- Ties two of the long base tubes of an upright machining centre together and carries its table beams from below.
- The base tubes are 70 mm high. Their facing sides are flat, parallel and 2,450 mm apart. The beam's centre line meets them 110 mm in front of their rear ends.
- Two table beams, each 100 mm wide, cross it. Their centres lie 825 and 1,625 mm from the left base tube's face, and their undersides are level with the tops of the base tubes.
- Load: 200 kg of work on the table. At worst, 1,000 N comes down at each crossing.
- The floor is 89 mm below the undersides of the base tubes at this place.
- Dry workshop with chips and some oil mist.
- 40 a year.

The beam has to fill a gap of 2,450 mm, end flush with the base tubes at the top, and carry two loads of 1,000 N.

I use S235 rectangular tube, 140 x 70 x 4, sawn square at 2,450 mm and welded in. Laid flat, it is 70 mm high like the base tubes. Its top then meets the table beams and its underside comes no nearer to the floor than theirs.

Each load stands 825 mm from an end, so the moment is 1,000 x 0.825 = 825 N m. With a section modulus of about 38,000 mm³, the stress is 22 MPa. If the ends were hinged, the middle would sink 1.9 mm; the welds reduce that.

The 140 mm width gives each table beam a long seat to weld to. There are no holes, so a saw cut at each end is all the work on it.

The part in CadQuery (millimetres):

```python
"""Cross beam, in the machine's coordinates: the left base tube's face is at x = -45, the base tubes' rear ends are at y = 880 and their tops at z = -175."""

import cadquery as cq


class Tube:
    def __init__(self, w, h, wall):
        self.w = w
        self.h = h
        self.wall = wall


POST = Tube(140, 140, 5)
SIDE_BEAM = Tube(140, 70, 4)
BASE_Z = (-175, -75)
POST_X = (-115, 2475, 2860)
OPENING = (POST_X[0] + POST.w / 2, POST_X[1] - POST.w / 2)
SIDE_Z = BASE_Z[0] - SIDE_BEAM.h
CROSS_Y = 770


def span(pair):
    return pair[1] - pair[0]


def hollow(tube):
    outer = cq.Sketch().rect(tube.w, tube.h).vertices().fillet(2 * tube.wall).reset()
    inner = cq.Sketch().rect(tube.w - 2 * tube.wall, tube.h - 2 * tube.wall).vertices().fillet(tube.wall).reset()
    return outer.face(inner, mode="s")


result = (
    cq.Workplane("YZ", origin=(OPENING[0], CROSS_Y, SIDE_Z + SIDE_BEAM.h / 2))
    .placeSketch(hollow(SIDE_BEAM))
    .extrude(span(OPENING))
)
```
